Two feed ports on a filter funnel's lid stay shut most of the time. Each needs a closure that can't get lost.

The port stands on a flat lid. It is a plain tapered tube, 12.5 mm high, 7.1 mm outside at the root and 6.4 mm at the top, with no thread or lugs. The closure has to:

- keep dust and splashes out, and stay shut by itself;
- open with one finger at 15 N or less;
- remain attached to the port when open, without glue or extra parts;
- keep within 25 mm of the port's axis while shut, to clear a neighbouring filter;
- go through the autoclave at 121 °C while attached or loose.

At two per funnel, that is 10,000 a year.

A plain tube gives nothing to snap on, so the closure grips by stretch. One piece of silicone makes cap, strap and ring.

The ring's 6 mm bore stretches over the 7.1 mm root, where friction holds it without glue, at an estimated 4 N. The cap slides 8.5 mm down over the port. Its bore follows the port's taper, 0.3 mm smaller a side, so it seals along the whole length. I expect about 10 N to open it, to be tested. A brim, 13 mm across and 2.5 mm thick, gives the finger an edge to push: it stands 1.8 mm out from the 9.4 mm cap. A brim as wide as the ring, 10 mm, would stand only 0.3 mm out, and a wet glove would slip off it.

The strap is 3 mm wide and 1.2 mm thick. It is moulded as a bow, in the shape it has when shut, so it doesn't pull the cap off at rest. A flat strap would try to straighten all the time. The bow reaches 14 mm from the port's axis. For this shape the compression mould splits along the strap, and a pin through the ring forms the bore.

The model, in OpenSCAD:

```openscad
// Port cap.

$fn = 96;

PORT_H = 12.5;  // slip ports, slim enough for a Luer lock collar to pass
PORT_TOP_R = 3.2;
PORT_R = 3.55;
CAP_R = 4.7;
CAP_BRIM_R = 6.5;  // a ledge of 1.8 for the finger
CAP_BRIM_H = 2.5;
CAP_H = 13;
CAP_TOP = 17;
CAP_GRIP = 0.3;
RING_R = 5;
RING_H = 1.5;
RING_BORE_R = 3;
STRAP_W = 3;
STRAP_T = 1.2;
STRAP_RUN = 5.5;
MOUTH_FILLET = 0.5;
eps = 0.01;

// The cap as it sits on its port, with the lid's top at z = 0.
module cap_body() {
    mouth = CAP_TOP - CAP_H;
    brim = CAP_TOP - CAP_BRIM_H;
    mouth_r = PORT_TOP_R + (PORT_R - PORT_TOP_R) * (PORT_H - mouth) / PORT_H;
    taper = atan((PORT_R - PORT_TOP_R) / PORT_H);
    fillet_x = mouth_r - CAP_GRIP + MOUTH_FILLET * (1 - sin(taper)) / cos(taper);
    steps = 24;

    rotate_extrude()
        polygon(concat(
            [for (i = [0:steps])
                let (a = 180 + taper + (90 - taper) * i / steps)
                [fillet_x + MOUTH_FILLET * cos(a), mouth + MOUTH_FILLET * (1 + sin(a))]],
            [[CAP_R, mouth], [CAP_R, brim], [CAP_BRIM_R, brim], [CAP_BRIM_R, CAP_TOP],
             [0, CAP_TOP], [0, PORT_H], [PORT_TOP_R - CAP_GRIP, PORT_H]]
        ));
}

module tether_ring() {
    difference() {
        cylinder(r = RING_R, h = RING_H);
        translate([0, 0, -eps])
            cylinder(r = RING_BORE_R, h = RING_H + 2 * eps);
    }
}

module slot(run, height) {
    hull()
        for (x = [-run, run])
            translate([x, 0])
                circle(d = height);
}

module strap() {
    rotate([90, 0, 0])
        linear_extrude(height = STRAP_W, center = true)
            intersection() {
                translate([0, CAP_TOP / 2])
                    difference() {
                        slot(STRAP_RUN, CAP_TOP);
                        slot(STRAP_RUN, CAP_TOP - 2 * STRAP_T);
                    }
                translate([CAP_R, -eps])
                    square([STRAP_RUN + CAP_TOP, CAP_TOP + 2 * eps]);
            }
}

union() {
    strap();
    tether_ring();
    cap_body();
}
```
